In a tape laying head, small free-running rollers press foam tape, or its bare liner, against driven knurled rollers. This is their soft surface.
- It sits on a plastic core of 14 mm diameter, in a groove 14 mm wide between rims of 15 mm diameter.
- It must turn with the core and stay on it without glue.
- The roller presses with 10 N on the tape and with 25 N on the liner, at 300 mm/s.
- On the tape it meets exposed adhesive, and must let go of it.
- The roller's arm swings, so the outside diameter is free up to 20 mm.
- 200 pieces a year, for halls up to 40 °C.

Exposed adhesive decides the material: acrylic adhesive hardly holds on silicone, and silicone is soft enough to press evenly on foam and to grip a smooth liner. At 200 a year a mould isn't worth making, so the tyre is a plain length cut from silicone tube.

The bore is 13.5 mm. On the 14 mm core it stretches by 0.5 / 13.5 = 4 %, which grips without glue and still lets a worn tyre be pulled off over the low rims.

Its length of 14 mm fills the groove, so the rims hold it sideways. The 18 mm outside gives a wall of 2.25 mm. Silicone keeps its volume as it stretches, so on the core the outside grows to √(18² − 13.5² + 14²) = 18.4 mm, within the 20 mm allowed. It stands 1.7 mm above the rims, so they stay clear of the tape.

The part in CadQuery (millimetres):

```python
"""Nip tyre."""

import cadquery as cq

LANE = 17
IDLER_R = 9
FLANGE_W = 1.5
TYRE_BORE = 13.5
TYRE_W = LANE - 2 * FLANGE_W

result = cq.Workplane("XY").circle(IDLER_R).circle(TYRE_BORE / 2).extrude(TYRE_W)
```
